A hydraulic cylinder tilts the head of a glass carrier through a pair of levers and a link. Design the lever; two work side by side.

- Datum: the pivot pin, x forward and y up with the lever at mid-travel. The link's pin is at (66.5, 313.0), the cylinder's at (13.9, 264.6).
- All three pins are 25 mm. They run through both levers, whose inner faces are 120 mm apart, and are made for 150 mm over the outer faces.
- Each pin is kept from turning by a 6 mm lock plate, with an M8 x 20 screw on a 2.5 mm washer, 38 mm from the pin's centre.
- Worst load on the pair: 35 kN from the cylinder, 21 kN at the link, 27 kN at the pivot.
- The pair swings through about 93 degrees. Outdoors; 120 a year.

The pins fix the thickness at 15 mm: 150 over the outside, less 120 between. I check that it is enough. The cylinder's pin puts 17.5 kN on each lever, or 47 MPa of bearing. The lock plates' screws get 11.5 mm of thread, well over a diameter.

The outline is a band drawn round three eyes, with radii of 34 mm at the pivot, 28 at the link and 30 at the cylinder. That leaves at least 15 mm of steel round every hole. At the cylinder's pin the lever is about 100 mm wide. The bending there is 0.56 kN m a lever, some 30 MPa, so no ribs or welds are needed.

A flat S355 plate, laser-cut, does the whole job. The three holes are reamed in a jig, so that both levers match and the pins pass through in line. The M8 holes lie inside the outline, in solid plate.

CAD program (build123d, mm):

```python
"""Rocker."""

import math
from build123d import *

CUT = Mode.SUBTRACT
MAIN_PIN = 40
LINK_PIN = 25
FORK_T = 15
FLAG_ARM = {MAIN_PIN: 50, LINK_PIN: 38}  # from a pin to the screw of the flag that keeps it from turning
ROCKER_ARM = (320, 12)
ROCKER_DRIVE = (265, 3)


def swung(radius, angle, about=(0, 0)):
    """The point at that radius, so many degrees from +Y toward +X."""
    return about[0] + radius * math.sin(math.radians(angle)), about[1] + radius * math.cos(math.radians(angle))


def flag_screw(d, at, angle):
    return swung(FLAG_ARM[d], angle, at)


ROCKER_EYES = [(LINK_PIN, (0, 0), ROCKER_ARM[1]), *[(LINK_PIN, swung(*arm), arm[1] + 180) for arm in (ROCKER_ARM, ROCKER_DRIVE)]]


def lobes(*eyes, on=Plane.XY):
    """The outline that a band takes round eyes (x, y, radius), listed anticlockwise."""
    touch = []
    for (x0, y0, r0), (x1, y1, r1) in zip(eyes, eyes[1:] + eyes[:1]):
        way = math.atan2(y1 - y0, x1 - x0) - math.acos((r0 - r1) / math.hypot(x1 - x0, y1 - y0))
        out = Vector(math.cos(way), math.sin(way))
        touch.append((Vector(x0, y0) + out * r0, Vector(x1, y1) + out * r1))
    with BuildSketch(on) as sketch:
        with BuildLine():
            for (start, end), (following, _) in zip(touch, touch[1:] + touch[:1]):
                Line(start, end)
                TangentArc(end, following, tangent=end - start)
        make_face()
    return sketch.sketch


def circles(d, points, on=Plane.XY):
    with BuildSketch(on) as sketch:
        with Locations(*points):
            Circle(d / 2)
    return sketch.sketch


def holes(d, points=((0, 0),), on=Plane.XY, depth=None):
    """Holes square to a plane: right through, or so deep below it."""
    extrude(circles(d, points, on), -(depth or 3000), both=depth is None, mode=CUT)


top, drive = swung(*ROCKER_ARM), swung(*ROCKER_DRIVE)
with BuildPart() as part:
    extrude(lobes((0, 0, 34), (*top, 28), (*drive, 30)), FORK_T)
    holes(LINK_PIN, [(0, 0), top, drive])
    holes(8, [flag_screw(*eye) for eye in ROCKER_EYES])

result = part.part
```
